Opposite the handle of a stacked lunch carrier stands a second hinged upright, which presses on the lid and carries the pin that the handle hooks onto. All sizes run inwards and up from its hinge axis, a 2.5 mm rivet between ears 18.4 mm apart. The lid's top is at 149 mm and can be pressed from 12.7 to 16.8 mm inwards; its lip stands 0.7 mm inwards. The handle's leg, 18 mm wide, lies against this part's inner face at 16.2 mm. The pin has a 5 mm journal, at a height of 189 mm, on which a latch turns outside. A bump on the latch, 2.3 mm across, clicks in 26 mm below the pin and 4.5 mm behind its centreline. The pin lifts with 30 N. The top must stay below the grip's upper face at 199 mm. Expect hot food, daily dishwashing and 100,000 pieces a year.

The pull arrives at the pin but leaves at the hinge, with a step in over the lid between them. That step is what loads the strip: 30 N x 17.55 mm = 527 N·mm, or 122 MPa in a section of 18 x 1.2 mm. Cold-rolled 304 stainless yields at 350 MPa, which leaves room for the pressure on the lid, and the strip is thin enough to act as a spring.

It is pierced, trimmed, curled and bent in one die. The foot curls 270° round the rivet with 0.2 mm of play. The shoulder lies on the lid, and the upright rises from it with its inner face against the leg. With both bends square, it would only touch the lid and not press on it. So the outer bend is closed 5° further, to 85° inside, and the inner bend is left square: the shoulder springs up by 15.75 mm x sin 5° = 1.4 mm when shut, less 0.15 mm of play in the hinge. The program draws the strap free, with its upright leaning 5° inwards.

The journal's hole is 5.1 mm, close enough to locate the pin for welding. A 3 mm hole takes the latch's bump with 0.35 mm all round. The tip is rounded to 8.9 mm, nearly half the width, and ends at 198 mm when shut, just under the top of the grip.

CAD program (FreeCAD, mm):

```python
"""Lock strap, drawn free, before the lid springs its shoulder up. The origin is on the hinge axis; inwards is -X, up is +Z and behind is -Y."""

import math

import FreeCAD as App
import Part
from FreeCAD import Vector

BOWL_R = 55
LID_Z = 175
STRAP_T, STRAP_W = 1.2, 18
BEND_R = STRAP_T
SHOULDER_PRELOAD = 5  # degrees that the outer bend is closed past square, to press on the lid
UPRIGHT_X = 44.5
TIP_R = STRAP_W / 2 - 0.1
HINGE_OUT, HINGE_Z = 4.5, 26
HINGE_X = BOWL_R + HINGE_OUT
RIVET_D = 2.5
CLOSE_PLAY = 0.1  # in the lug's ears and round the lock pin
PLAY = 0.2  # in the knuckles and the latch's hole, and each side of a strap
KNUCKLE_R = (RIVET_D + PLAY) / 2 + STRAP_T
PIN_Z = 215  # low enough for the leg's eye to be pierced
JOURNAL_D = 5
DIMPLE_Y = 4.5
DIMPLE_DROP = 26
DETENT_D = 3

# Positions relative to the hinge axis, when shut
LOCK_X = UPRIGHT_X - HINGE_X
SHOULDER_Z = LID_Z + STRAP_T - HINGE_Z
TIP_Z = PIN_Z + STRAP_W / 2 - HINGE_Z
KNUCKLE_BORE_R = KNUCKLE_R - STRAP_T
DIAGONAL = -math.sqrt(0.5)

# The outer bend's corner, and its run along each side, at mid-thickness
CORNER_X = KNUCKLE_R - STRAP_T / 2
CORNER_Z = SHOULDER_Z - STRAP_T / 2
HALF_BEND = math.radians(90 + SHOULDER_PRELOAD) / 2
BEND_RUN = (BEND_R + STRAP_T / 2) * math.tan(HALF_BEND)


def free(x, z):
    """Where a point beyond the outer bend lies when the strap is free."""
    angle = math.radians(SHOULDER_PRELOAD)
    x, z = x - CORNER_X, z - CORNER_Z
    return Vector(CORNER_X + x * math.cos(angle) - z * math.sin(angle), 0,
                  CORNER_Z + x * math.sin(angle) + z * math.cos(angle))


def outer_bend_middle(radius):
    """The middle of an arc of the outer bend."""
    return Vector(KNUCKLE_BORE_R - BEND_R + radius * math.cos(HALF_BEND), 0,
                  CORNER_Z - BEND_RUN + radius * math.sin(HALF_BEND))


def inner_bend_middle(radius):
    """The middle of an arc of the bend between shoulder and upright."""
    return free(LOCK_X + BEND_R + radius * DIAGONAL, SHOULDER_Z + BEND_R + radius * DIAGONAL)


# A bent strip with a knuckle round the y axis: arcs and corners, joined by straight lines
outline = [
    (Vector(0, 0, KNUCKLE_R),
     Vector(KNUCKLE_R * DIAGONAL, 0, KNUCKLE_R * DIAGONAL),
     Vector(KNUCKLE_R, 0, 0)),
    (Vector(KNUCKLE_R, 0, CORNER_Z - BEND_RUN),
     outer_bend_middle(BEND_R + STRAP_T),
     free(CORNER_X - BEND_RUN, SHOULDER_Z)),
    (free(LOCK_X + BEND_R, SHOULDER_Z),
     inner_bend_middle(BEND_R),
     free(LOCK_X, SHOULDER_Z + BEND_R)),
    (free(LOCK_X, TIP_Z),),
    (free(LOCK_X - STRAP_T, TIP_Z),),
    (free(LOCK_X - STRAP_T, SHOULDER_Z + BEND_R),
     inner_bend_middle(BEND_R + STRAP_T),
     free(LOCK_X + BEND_R, SHOULDER_Z - STRAP_T)),
    (free(CORNER_X - BEND_RUN, SHOULDER_Z - STRAP_T),
     outer_bend_middle(BEND_R),
     Vector(KNUCKLE_BORE_R, 0, CORNER_Z - BEND_RUN)),
    (Vector(KNUCKLE_BORE_R, 0, 0),
     Vector(KNUCKLE_BORE_R * DIAGONAL, 0, KNUCKLE_BORE_R * DIAGONAL),
     Vector(0, 0, KNUCKLE_BORE_R)),
]
edges = []
for points, following in zip(outline, outline[1:] + outline[:1]):
    if len(points) == 3:
        edges.append(Part.Arc(*points).toShape())
    edges.append(Part.LineSegment(points[-1], following[0]).toShape())

lock = Part.Face(Part.Wire(edges)).extrude(Vector(0, STRAP_W, 0))
lock = lock.translated(Vector(0, -STRAP_W / 2, 0))

# Rounded end corners
end = max(lock.Faces, key=lambda face: face.CenterOfMass.z)
lock = lock.makeFillet(TIP_R, [edge for edge in end.Edges if edge.Length < STRAP_W / 2])

# Holes for the lock pin's journal and the detent, turned with the upright
hole_x = LOCK_X + STRAP_T
journal_hole = Part.makeCylinder(
    (JOURNAL_D + CLOSE_PLAY) / 2, 3 * STRAP_T,
    Vector(hole_x, 0, PIN_Z - HINGE_Z), Vector(-1, 0, 0))
detent_hole = Part.makeCylinder(
    DETENT_D / 2, 3 * STRAP_T,
    Vector(hole_x, -DIMPLE_Y, PIN_Z - HINGE_Z - DIMPLE_DROP), Vector(-1, 0, 0))
holes = Part.makeCompound([journal_hole, detent_hole]).rotated(
    Vector(CORNER_X, 0, CORNER_Z), Vector(0, -1, 0), SHOULDER_PRELOAD)

result = lock.cut(holes)
Part.show(result)
```
